- Joins a toothed belt to the moving beam above it, and holds both ends of the belt, which is cut from open length.
- Datum: the beam's underside, height 0, heights counted down; the belt runs along y.
- Belt: GT2, 2 mm pitch, 6 mm wide, standing on edge, its middle at 13.75 mm. Its two runs lie 5.1 mm either side of the centre line. One is gripped, the other must run free.
- M3 threads in the beam at y = ±13, on the centre line. The screws come from below, through a 3 mm metal plate whose upper face is at 18 mm.
- Peak pull 26 N, either way. The belt is tightened to 10 N.
- A fixed switch stands 11 mm to one side of the centre line and is passed at the end of travel.
- 500 a year, indoors.

The hard feature is a slot with 2 mm tooth pitch, which is slow to mill and at 500 a year hardly worth a mould. So the clamp is printed in PETG. It stands on the face that meets the beam, so both belt slots open upwards and the teeth grow as upright ribs, without support.

The block is 34 mm long, 17 mm wide and 18 mm high. Its side is 2.5 mm clear of the switch. The length gives 17 ribs, about eight for each end of the belt, so with the belt's own tension a tooth carries up to (26 + 10) / 8 = 4.5 N.

The toothed slot is 1.4 mm wide. The other, 3 mm wide, leaves the free run about 0.8 mm on each side. Both are 7.6 mm deep: the belt drops in from the open side and the metal plate shuts it in. Two 3.4 mm holes run the full height between the slots, with at least 1.6 mm of wall beside them, so the screws squeeze the block and don't bend it.

The part in CadQuery (millimetres):

```python
"""Bridge belt clamp. It hangs under the bridge (the moving beam), from its face z = 0; z counts down from there, and the belt runs along x here, not y."""

import math
import cadquery as cq

TOP = 620  # playing surface above the floor
FRAME_H = 39.5
TRAY_H = 28
TRAY_T = 2
TRAY_GAP = 0.5  # between tray and frame
CHASSIS_T = 4
RUNNER_TOP = 10
BELT_PITCH, BELT_W, BELT_BACK, BELT_LAND, BELT_TOOTH = 2, 6, 0.38, 0.25, 0.7  # GT2
PULLEY_TEETH = 16
PITCH_R = PULLEY_TEETH * BELT_PITCH / (2 * math.pi)
IDLER_W = 8.5
IDLER_SPACERS = {"bridge": 7, "carriage": 14}
BRIDGE_T = 4
FOOT = (26, 36, 15)
CARRIER_T = 3
CLAMP_W = 17
HANGER_SCREW_AT = 13
HANGER_L = 34
CLEAR = {3: 3.4, 4: 4.5}  # clearance holes
COIL_BOARD_T = 1
FRAME_Z = TOP - FRAME_H
TRAY_Z = FRAME_Z - TRAY_GAP - TRAY_H
CHASSIS_Z = TRAY_Z + TRAY_T
DECK = CHASSIS_Z + CHASSIS_T
BRIDGE_Z = DECK + RUNNER_TOP + FOOT[2]
BRIDGE_TOP = BRIDGE_Z + BRIDGE_T
CARRIER_Z = BRIDGE_TOP + RUNNER_TOP
CARRIER_TOP = CARRIER_Z + CARRIER_T
CLAMP_Z = CARRIER_TOP + COIL_BOARD_T
LOW_BELT = DECK + IDLER_SPACERS["bridge"] + IDLER_W / 2
HIGH_BELT = BRIDGE_TOP + IDLER_SPACERS["carriage"] + IDLER_W / 2
CLAMP_SLOT_H = HIGH_BELT - CLAMP_Z + BELT_W / 2 + 0.35
HANGER_H = BRIDGE_Z - LOW_BELT + HIGH_BELT - CLAMP_Z  # the product's second belt lies at the same depth in its own clamp
HANGER_SPOTS = [(0, -HANGER_SCREW_AT), (0, HANGER_SCREW_AT)]


def belt_slots(z, long, depth):
    """Through a clamp along x: a toothed slot that grips both ends of a GT2 belt, and a free way for its other run."""
    top = cq.Workplane("XY", origin=(0, 0, z))
    grip = (
        top.center(0, -PITCH_R + (BELT_LAND - BELT_BACK) / 2 + BELT_TOOTH / 2)
        .rect(long, BELT_BACK + BELT_LAND + BELT_TOOTH + 0.1)
        .extrude(-depth)
    )
    teeth = (
        top.center(0, -PITCH_R + BELT_LAND + BELT_TOOTH / 2 + 0.05)
        .rarray(BELT_PITCH, 1, long // BELT_PITCH, 1)
        .rect(0.7, BELT_TOOTH + 0.1)
        .extrude(-depth)
    )
    free_way = top.center(0, PITCH_R - BELT_LAND).rect(long, 3).extrude(-depth)
    return grip.cut(teeth).union(free_way)


clamp = (
    cq.Workplane("XY")
    .rect(HANGER_L, CLAMP_W)
    .extrude(HANGER_H)
    .edges("|Z")
    .fillet(1)
    .faces(">Z")
    .workplane(origin=(0, 0, HANGER_H))
    .pushPoints([(y, x) for x, y in HANGER_SPOTS])
    .hole(CLEAR[3])
    .cut(belt_slots(HANGER_H, HANGER_L, CLAMP_SLOT_H))
)

result = clamp
```
